- What it does: holds the inner end of one tilt pin on the turning disc of a crane-hung lifter. The lock acts at the other pivot.
- Datum: the pin's axis, with x pointing away from the handle.
- Pin: 20 mm, kept by an M12 bolt with 37 mm washers, one of them against this part.
- Disc: its flat top is 43 mm below the pin; it is 298 mm across, centred at x = −74. The part stands on it for good.
- A fork plate turns beside the part, with a 3 mm gap for shims. The part's face on that side is 57 mm from the disc's centreline.
- A bearing housing, 75 mm across, stands at the disc's centre.
- Load: up to 3.5 kN on the pin, with a panel gripped off centre, from square to the disc round to along it as the lifter tilts through 90°.
- 200 a year, used outdoors.

The load turns through 90° as the lifter tilts, so the part needs height over the pin and a long foot. A plate on edge gives both. It is laser-cut from 10 mm S355, and its 20 mm hole is reamed in line with the other cheeks after welding, because welding pulls the disc about.

The foot runs from x = −112 to 62, which is 174 mm of weld against a pull 43 mm above it. It stops just inside the disc's edge, which is at about x = 64 here. The long side slopes down toward the handle.

Round the pin the plate rises to 36 mm, leaving 26 mm of metal above the hole and a full seat for the washer. Bearing pressure is at most 3,500 / (20 × 10) = 18 MPa. At 10 mm thick, its inner face still passes the bearing housing by 9.5 mm.

The model, in CadQuery:

```python
"""Inner cheek."""

import cadquery as cq

CHEEK_T = 10
PIN_D = 20
INNER_CHEEK = ((-112, -43), (62, -43), (62, -22, 5), (34, -4, 10), (25, 36, 20), (-30, 36, 20), (-112, -34, 3))

piece = cq.Workplane("XY").polyline([corner[:2] for corner in INNER_CHEEK]).close().extrude(CHEEK_T)

for x, y, *radius in INNER_CHEEK:
    if radius:
        piece = piece.edges(cq.selectors.NearestToPointSelector((x, y, CHEEK_T / 2))).fillet(radius[0])

result = piece.faces(">Z").workplane(origin=(0, 0, CHEEK_T)).hole(PIN_D)
```
